The front end of a motor's stator needs a form that keeps its coils off the iron. Datum: the stack's end face, z away from it.

- Stack: bore 56, twelve teeth 7.5 wide, slots from radius 29.8 to 44 with mouths 3 wide. Three holes of 3 mm lie at radius 45.5, one in line with a tooth, 120° apart.
- Slot linings 0.35 thick stand out 3 mm.
- A needle passes through each slot mouth and winds 28 turns of 1.26 mm wire round each tooth, under tension. The innermost turn bends round at a radius of 4.75 to its centre, from z = 2.65.
- The coils must not slide toward the bore or the housing.
- The rotor turns at radius 27.3. The housing's bore has radius 48, and a casting's rim fills it outside radius 45.6 from z = 10.
- Winding up to 155 °C, then varnished.

3,000 a year.

Wire tension and 155 °C call for a stiff, heat-proof insulator, so I mould it in PPS with 40% glass.

A 1.5 mm plate covers the stack and leaves the slots open. On each tooth stands a saddle 7.46 wide with a half-round top, 6.73 high. The first turn's underside passes at 6.77, so the wire lies on the saddle instead of a sharp corner of iron. The saddles are hollow from the stack side. That leaves sides and tops of about 2 mm, which cool evenly. The outer ends do not: from radius 43 to 47.2, saddle and ring together are 4.2 mm thick, so they cool last and may sink or hold a void. Before the mould is cut, the nine hollows away from the pegs should run on to radius 45, which leaves 2.2 mm. The three at the pegs stop at 43, because the pegs' roots begin at 44.1; the first mouldings must be checked for sinks and voids there.

Two rings 9 mm high fence the coils in. The inner one runs from radius 28.4 to 29.8, outside the bore, and is slotted 3 mm wide in line with each slot mouth for the needle. The outer one runs from 45.2 to 47.2, clear of the housing, and ends 1 mm before the casting's rim.

Three tapered pegs, 2.5 long, locate it in the holes until the winding and varnish hold it.

The part in build123d (millimetres):

```python
"""End insulator."""

import functools
import math
from build123d import *

STATOR_BORE = 56
TEETH, TOOTH_W = 12, 7.5
SLOT_MOUTH, SLOT_NEAR, SLOT_FAR, SLOT_R = 3, 29.8, 44, 0.8
PEG_R, PEG_HOLE, PEGS = 45.5, 3, 3
LINER_OUT = 3
CAP_T, CAP_H, CAP_INNER, CAP_OUTER = 1.5, 9, (28.4, 29.8), (45.2, 47.2)


def tan(degrees):
    return math.tan(math.radians(degrees))


def outline(points, plane=Plane.XY):
    """A closed outline through (u, v) or (u, v, corner radius)."""
    with BuildSketch(plane) as sketch:
        with BuildLine():
            Polyline(*[p[:2] for p in points], close=True)
        make_face()
        for u, v, radius in (p for p in points if len(p) == 3):
            fillet(sketch.vertices().sort_by_distance((u, v, 0))[0], radius)
    return sketch.sketch


def section(points):
    """Half a section through the axis, as (radius, z)."""
    return outline(points, Plane.XZ)


def tooth(k):
    return k * 360 / TEETH


def slot_half_width(x):
    """Of a slot about +x, between parallel teeth."""
    return x * tan(180 / TEETH) - TOOTH_W / 2 / math.cos(math.pi / TEETH)


def slot_points():
    half = [(STATOR_BORE / 2 - 1, SLOT_MOUTH / 2), (SLOT_NEAR, SLOT_MOUTH / 2, 0.25), (SLOT_NEAR, slot_half_width(SLOT_NEAR), 0.25), (SLOT_FAR, slot_half_width(SLOT_FAR), SLOT_R)]
    return [(p[0], -p[1], *p[2:]) for p in half] + half[::-1]


@functools.cache
def make_end_insulator():
    (a, b), (c, d) = CAP_INNER, CAP_OUTER
    with BuildPart() as cap:
        revolve(section([(a, 0), (d, 0), (d - 0.15, CAP_H), (c + 0.15, CAP_H), (c, CAP_T), (b, CAP_T), (b - 0.12, CAP_H), (a + 0.12, CAP_H)]), Axis.Z)
        for k in range(TEETH):  # a hollow saddle on each tooth, for the wire to turn round
            across = Plane.YZ.rotated((0, 0, tooth(k)))
            with BuildSketch(across.offset(b - 0.6)):
                SlotCenterToCenter(2 * LINER_OUT, TOOTH_W - 0.04, rotation=90)
                Rectangle(TOOTH_W, 2 * CAP_H, align=(Align.CENTER, Align.MIN), mode=Mode.INTERSECT)
            extrude(amount=c - b + 1.2)
            with BuildSketch(across.offset(b + 1)):
                SlotCenterToCenter(2 * LINER_OUT - 0.4, 3.8, rotation=90)
            extrude(amount=SLOT_FAR - b - 2, mode=Mode.SUBTRACT)
        with BuildPart(mode=Mode.PRIVATE) as slot:
            extrude(outline(slot_points()), CAP_T)
            extrude(outline([(-SLOT_MOUTH / 2, 0), (SLOT_MOUTH / 2, 0), (SLOT_MOUTH / 2 + 0.2, CAP_H), (-SLOT_MOUTH / 2 - 0.2, CAP_H)], Plane.YZ.offset(a - 1)), 3, dir=(1, 0, 0))
        with PolarLocations(0, TEETH, 180 / TEETH):
            add(slot.part, mode=Mode.SUBTRACT)
        with Locations((0, 0, -1.25)):
            with PolarLocations(PEG_R, PEGS):
                Cone(PEG_HOLE / 2 - 0.3, PEG_HOLE / 2 - 0.08, 2.5)
    return cap.part


result = make_end_insulator()
```
